This is the longer handle of folding keychain scissors; it carries a nail file on its underside and ends in a key clip that also lifts crown caps. Measured from its pivot axis, x toward the tail and y away from the other handle, it takes a 3.1 mm pin at the origin, a 2 mm pin at (53.6, 5.6), and between them two springs, together 3.04 mm thick, whose feet press toward −y at x = 37.6, y = −3.9 with up to about 175 N each. The file, 3.3 to 4.5 mm below mid-plane, turns 180° on the pivot and needs a spring force on its heel (flats at 3.23 mm, crown at 3.84 mm) and an end stop at x = −2.2, y = 3.1 to 4.7; a 1.3 mm wire gate shuts at y = −3.2 and reaches x = 66.1, the clip bears 50 N and a 32 mm cap 100 N, in sweat and rain, for 200,000 a year.

The file needs a spring and the clip needs stiffness, so I use one sheet for both: 0.76 mm 420 stainless, blanked, formed, hardened and tempered. Two walls stand 3.2 mm apart, 0.16 mm more than the springs. A web joins them from x = 23.2 to 43.1, under the springs' feet. Bends have a 1.15 mm inner radius, 1.5 times the sheet.

On the underside a flange is slit to free a finger that presses on the file's heel. It is 2.8 mm wide at the root and 1.6 mm at its end, which, pressed back by the file, stands at x = −2.2 and is the file's open stop. The slit ends in a 1.9 mm radius, so the root has no notch. Formed to the shape in which it sits on the shut file, the finger would not press there at all. So it is bent 4.2° further in from x = 10.5, which is 0.9 mm at its end, before the part is hardened. The program draws it so, free, with its end at x = −2.1; pressing it back brings the end out to −2.2.

Past the web the walls form the hook. Its lip starts at x = 63.8; it stops the gate and catches the cap's rim. During forming a tie holds the hook's mouth, and is then broached out. Pivot and rivet holes are drilled after forming, from the feet's seat, so bend errors don't alter the springs' preload. A 4.5 mm hole takes a key ring.

The part in CadQuery (millimetres):

```python
"""Long frame."""

import cadquery as cq
from math import asin, atan2, cos, degrees, dist, hypot, pi, radians, remainder, sin, sqrt, tan

SHEET, BEND_R = 0.76, 1.15
PLAY = 0.02
INSIDE = 1.6  # half the channel's width
OUTSIDE = INSIDE + SHEET
CORNER = BEND_R + SHEET
DEPTH = 7.2  # of the underside
FINGER_Z = OUTSIDE + BEND_R  # where the flange's flat begins
FINGER_W = DEPTH - FINGER_Z
POST_HOLE = 3.175
RIVET_HOLE = 2.05
LONG_RIVET = (53.6, 5.6)


def turned(x, y, angle):
    return x * cos(radians(angle)) - y * sin(radians(angle)), x * sin(radians(angle)) + y * cos(radians(angle))


def moved(corners, to, angle):
    return [(to[0] + turned(x, y, angle)[0], to[1] + turned(x, y, angle)[1], r) for x, y, r in corners]


def teardrop(a, b):
    """The corners of a window with two round ends (x, y, d)."""
    length, heading = dist(a[:2], b[:2]), degrees(atan2(b[1] - a[1], b[0] - a[0]))
    slope = tan(asin((b[2] - a[2]) / 2 / length))
    ends = [(-a[2] / 2, a[2] / 2), (length + b[2] / 2, b[2] / 2)]
    corners = [(x, side * (a[2] / 2 * hypot(1, slope) + x * slope), 0.97 * r) for side in (-1, 1) for x, r in ends[::-side]]
    return moved(corners, a, heading)


WIRE_D = 1.3
GATE_Y = -3.2
WEB_FROM, WEB_TO, NOSE_TO = 23.2, 43.1, 71.1
LONG_WEB = -4.8
LONG_FLANGE = 4.3
LW = LONG_WEB + CORNER
LF = LONG_FLANGE - CORNER
FINGER_TIP, FINGER_ROOT = -2.1, 11.5  # the tip as it stands free; pressed back by the file it comes to -2.2
LONG_FLANGE_TO = 33
LIP_TIP, LIP_Y = 63.8, GATE_Y - WIRE_D / 2 - PLAY  # stops the gate, and lifts a crown cap 32 across the skirt
FINGER_TIP_W = 1.6
SCOOP = [(3, 0, 8), (FINGER_ROOT + 0.8, 1.3, 1.9)]  # the slit ends in a wide round that reaches into the flat, so that the finger's root has no notch
FINGER = [(FINGER_ROOT - 2.5, FINGER_W, 4), (4, FINGER_TIP_W + 0.1, 8), (FINGER_TIP, FINGER_TIP_W, 0.4), (FINGER_TIP, 0, 0), *SCOOP]
LONG_FINGER = [(LONG_FLANGE_TO, FINGER_W, 1.5), *FINGER]
LONG_FRONT = [(-4.1, -4.2, 4.1), (5, -4.9, 40), (19, -3.7, 12), (WEB_FROM, LW, 0)]
MOUTH = [(WEB_TO, -5, 0), (WEB_TO, -3.2, 0.5), (45.4, -3.2, 1), (50.3, 1.2, 14), (65.5, 8.3, 5.6), (71.3, 2, 5.1), (66.8, LIP_Y, 1.5),
         (LIP_TIP, LIP_Y, 0.7), (LIP_TIP, -5, 0)]
LONG_TAIL = [(NOSE_TO, LW, 0), (72.9, 3.5, 33), (71.9, 12.4, 4.5), (67, 14.8, 4.5), (55, 8, 35), (42, 4.9, 40)]
LONG_SIDE = [(31, 2.7, 60), (16, 1.3, 50), (5.5, 2.7, 20), (-4.1, 5.1, 4.1)]
LONG_BACK = [(LONG_FLANGE_TO + 1.3, 4.7, 1), (LONG_FLANGE_TO + 1.1, 1.9, 0.5), (LONG_FLANGE_TO, 1.9, 0.4), (LONG_FLANGE_TO, LF, 0)]
LONG_SLIT = [(FINGER_ROOT, LF, 0), (7, LF, 10), (-4.1, 4.3, 3.9)]
LONG_HOLES = [(5.8, -1.6, 3), (10.4, -2.4, 2.1), (31.7, -1.9, 2), (35.4, -1.2, 3), (40, 0, 3.7)]
KEY_HOLES = [(66.8, 10.7, 4.5), (69.4, 7.2, 2.1)]
FRONT_WINDOW, REAR_WINDOW = teardrop((45.2, 1.2, 2.8), (49.1, 3.1, 2.2)), teardrop((58.3, 7.5, 2.1), (62.2, 9.2, 2.9))
FINGER_KNEE = FINGER_ROOT - 1
FINGER_SET, FINGER_FREE = 1, 4.2  # the finger is bent FINGER_FREE degrees further in than it sits on the shut file, so that it presses there


def outline(sketch, corners):
    """Draws a closed polyline with rounded corners (x, y, r) on a workplane."""
    go = sketch.moveTo
    for before, (x, y, r), after in zip(corners[-1:] + corners[:-1], corners, corners[1:] + corners[:1]):
        if r:
            back = atan2(before[1] - y, before[0] - x)
            ahead = atan2(after[1] - y, after[0] - x)
            half = remainder(ahead - back, 2 * pi) / 2
            reach, gap = r / tan(abs(half)), r / sin(abs(half)) - r
            sketch = go(x + reach * cos(back), y + reach * sin(back)).threePointArc(
                (x + gap * cos(back + half), y + gap * sin(back + half)),
                (x + reach * cos(ahead), y + reach * sin(ahead)),
            )
        else:
            sketch = go(x, y)
        go = sketch.lineTo
    return sketch.close()


def pierced(z, corners, holes=(), windows=()):
    """A wall from z up, less its round holes (x, y, d) and windows."""
    wall = outline(cq.Workplane("XY", origin=(0, 0, z)), corners).extrude(SHEET)
    for x, y, d in holes:
        wall = wall.moveTo(x, y).circle(d / 2).cutBlind(SHEET)
    for window in windows:
        wall = outline(wall, window).cutBlind(SHEET)
    return wall


def fold(start, end, line, way, top, bottom):
    """Two bends and the flat between them, from the line where they begin toward way, between two outer faces."""
    high, low = top - CORNER, bottom + CORNER  # the bends' centres
    outer, inner = CORNER / sqrt(2), BEND_R / sqrt(2)
    return (
        cq.Workplane("YZ", origin=(start, 0, 0))
        .moveTo(line, top)
        .threePointArc((line + way * outer, high + outer), (line + way * CORNER, high))
        .lineTo(line + way * CORNER, low)
        .threePointArc((line + way * outer, low - outer), (line, bottom))
        .lineTo(line, bottom + SHEET)
        .threePointArc((line + way * inner, low - inner), (line + way * BEND_R, low))
        .lineTo(line + way * BEND_R, high)
        .threePointArc((line + way * inner, high + inner), (line, top - SHEET))
        .close()
        .extrude(end - start)
    )


def finger(flange, corners):
    """The bend from the back wall and the flange's flat, which runs out into the leaf that presses on the file's heel."""
    end = corners[0][0]
    tip_y = flange - (FINGER_KNEE - FINGER_TIP) * tan(radians(FINGER_SET + FINGER_FREE))
    leaf = (
        cq.Workplane("XY", origin=(0, 0, -DEPTH))
        .polyline([(FINGER_TIP, tip_y - SHEET), (FINGER_KNEE, flange - SHEET), (FINGER_KNEE, flange), (FINGER_TIP, tip_y)])
        .close()
        .extrude(FINGER_W)
    )
    side = [(x, -FINGER_Z - depth, r) for x, depth, r in [(end, -CORNER, 0), *corners, (FINGER_ROOT, -CORNER, 0)]]
    return (
        fold(FINGER_KNEE, end, flange - CORNER, 1, -INSIDE, -2 * DEPTH)  # its lower bend lies below the outline
        .union(leaf)
        .intersect(outline(cq.Workplane("XZ"), side).extrude(-flange))
    )


shared = [(0, 0, POST_HOLE), (*LONG_RIVET, RIVET_HOLE), *KEY_HOLES]
show_wall = pierced(INSIDE, LONG_TAIL + LONG_SIDE + LONG_FRONT, shared + LONG_HOLES, [FRONT_WINDOW, REAR_WINDOW])
back_wall = pierced(-OUTSIDE, LONG_TAIL + LONG_BACK + LONG_SLIT + LONG_FRONT, shared, [REAR_WINDOW])
mouth = outline(cq.Workplane("XY"), MOUTH).extrude(OUTSIDE, both=True)  # the carabiner's mouth and cap lip

frame = (
    fold(WEB_FROM, NOSE_TO, LW, -1, OUTSIDE, -OUTSIDE)
    .union(show_wall)
    .union(back_wall)
    .cut(mouth)
    .union(finger(LONG_FLANGE, LONG_FINGER))
)

result = frame
```
